When a robot's vacuum stops, the dirt in its cup must not fall back down the inlet. The inlet ends inside the cup in a level, oval mouth, 33 mm long and 28.6 mm wide, with a flat rim about 2.4 mm wide round it.

Behind the mouth the rim runs on as a flat pad 20 mm wide, ending 36 mm from the mouth's centre. It has two pilot holes for 2.9 mm tapping screws, 24.5 mm behind that centre and 5.5 mm to either side; their heads are 5.5 mm across. The closure has to open about 60° in the air stream alone, let crumbs of 10 mm past, and shut by itself thousands of times in dusty air. Ten a year, and students should be able to replace it.

A hinge with a pin would clog with dust, so the closure bends instead: one leaf of 1 mm EPDM rubber, laser-cut flat.

The leaf is a rounded oblong of 38 × 33 mm. It overlaps the mouth by 2.5 mm at the ends and 2.2 mm at the sides, so it lands on the rim all round. A tail 20 mm wide runs back over the pad, with two 3 mm holes for the screws. The screw heads end just under 22 mm behind the centre, and the leaf bends in front of them.

It weighs about 1.5 g, of which the oblong over the mouth is 1.2 g. Spread over the 740 mm² mouth, that takes only some 16 Pa to lift. Bending the rubber takes more: at a modulus of 4 MPa, with the 20 mm tail bent through 60° within 6 mm, about 1.2 N mm, or over 80 Pa on the mouth, whose centre is 19 mm from the middle of the bend. Behind a shut leaf the fan, a 64 mm impeller at 16,000 rpm, can build up over 1 kPa, so it lifts it easily. That pressure falls as the leaf opens, and the stream must then hold it up. At 60° open it strikes the leaf at 60°, again some 19 mm from the bend, and has 1.3 N mm to hold, weight included: that takes 0.07 N, or about 10 m/s in the 28.6 mm inlet. The pressure of such a stream is 60 Pa; allowing ten times that for the losses from nozzle to vents, the fan must give 0.6 kPa, which it can while the filter is clean. A choked filter slows the air, and the leaf then hangs lower. With the air off, its weight and the rubber's own spring lay it flat again.

The model, in FreeCAD:

```python
"""Inlet flap. The air lifts it; when the fan stops it lies down and keeps the dirt in."""

import FreeCAD as App
import Part
from FreeCAD import Vector

FLAP_BOSS = (31, 20)
FLAP = (38, 33)
FLAP_T = 1
FLAP_SCREWS = [(-24.5, -5.5), (-24.5, 5.5)]


def rounds(points, diameter):
    """Round holes, as cylinders to cut from the flap."""
    return [Part.makeCylinder(diameter / 2, FLAP_T, Vector(x, y, 0)) for x, y in points]


r = FLAP[1] / 2
c = FLAP[0] / 2 - r
outline = Part.Wire([
    Part.LineSegment(Vector(-c, -r, 0), Vector(c, -r, 0)).toShape(),
    Part.Arc(Vector(c, -r, 0), Vector(c + r, 0, 0), Vector(c, r, 0)).toShape(),
    Part.LineSegment(Vector(c, r, 0), Vector(-c, r, 0)).toShape(),
    Part.Arc(Vector(-c, r, 0), Vector(-c - r, 0, 0), Vector(-c, -r, 0)).toShape(),
])
piece = Part.Face(outline).extrude(Vector(0, 0, FLAP_T))
boss = Part.makeBox(*FLAP_BOSS, FLAP_T, Vector(-FLAP_BOSS[0], -FLAP_BOSS[1] / 2, 0))
piece = piece.fuse(boss).removeSplitter()
piece = piece.cut(rounds(FLAP_SCREWS, 3))

result = piece
Part.show(result)
```
